Under a fixed shelf hangs a plate that holds a steering motor, and a chain runs in the space between. I need the four spacers that hold plate and shelf apart.

Take the shelf's underside as datum: the plate's top face lies 45.5 mm below it. Both plates are 9.53 mm steel. The shelf has 11 mm holes at the four places, reached from above, and the motor plate must come off downward for service. From each place it is at least 17.7 mm to the nearest plate edge.

The chain pulls the motor plate sideways and off centre, so the worst-placed spacer takes up to 1.9 kN; the hanging weight is small beside that. The spot is splashed but partly covered. One machine takes four.

Short round posts are enough. I saw them from 25.4 mm S355 bar to 45.5 mm, so the saw cut sets the gap, and weld their lower ends to the motor plate. The weight then hangs on four bolts put in from above, and the whole unit drops when they are undone.

The worst-placed post takes 1.9 kN of the chain's pull. Held at both ends it bends with 1.9 × 22.75 = 43 N m, which is 27 MPa on this diameter. The bar leaves 5 mm to the nearest plate edge for the weld.

The upper end has an M10 thread, 20 mm deep. A 25 mm bolt through the shelf reaches 15.5 mm into it, one and a half diameters. The hole is blind, so no water runs through to the weld. The posts are painted with the plate.

The model, in build123d:

```python
"""Pillar. z runs up from its lower end, on the motor plate; the shelf's underside is at z = 45.5."""

import math
from collections import namedtuple
from build123d import *

DOWN = (0, 0, -1)
PITCH = {3: 0.5, 4: 0.7, 5: 0.8, 6: 1, 8: 1.25, 10: 1.5, 12: 1.75}
Bore = namedtuple("Bore", "at along d depth pitch drilled sunk", defaults=(0, 0, 0))  # with a pitch it is tapped; drilled: depth of the core hole; sunk: countersink


def tapped(at, along, size, depth, blind=False, pitch=None):
    pitch = pitch or PITCH[size]
    return Bore(at, along, size, depth, pitch, depth + math.ceil(2.5 * pitch) if blind else 0)


FRAME_Z = 1010
BED_Z = 964.5
PILLAR_D = 25.4
PILLAR_H = FRAME_Z - BED_Z
PILLAR_HOLES = [tapped((0, 0, PILLAR_H), DOWN, 10, 20, blind=True)]


def rod(diameter, z0, z1, places=((0, 0),), mode=Mode.ADD):
    with Locations(*[(x, y, (z0 + z1) / 2) for x, y in places]):
        Cylinder(diameter / 2, abs(z1 - z0), mode=mode)


def stub(diameter, length, at, along, mode=Mode.ADD):
    with Locations(Plane(at, z_dir=along)):
        Cylinder(diameter / 2, length, align=(Align.CENTER, Align.CENTER, Align.MIN), mode=mode)


def drill(holes):
    for hole in holes:
        stub(hole.d, hole.depth, hole.at, hole.along, Mode.SUBTRACT)
        if hole.drilled:
            stub(hole.d - hole.pitch, hole.drilled, hole.at, hole.along, Mode.SUBTRACT)
        if hole.sunk:
            with Locations(Plane(hole.at, z_dir=hole.along)):
                Cone(hole.sunk / 2, 0, hole.sunk / 2, align=(Align.CENTER, Align.CENTER, Align.MIN), mode=Mode.SUBTRACT)


with BuildPart() as pillar:
    rod(PILLAR_D, 0, PILLAR_H)
    drill(PILLAR_HOLES)

result = pillar.part
```
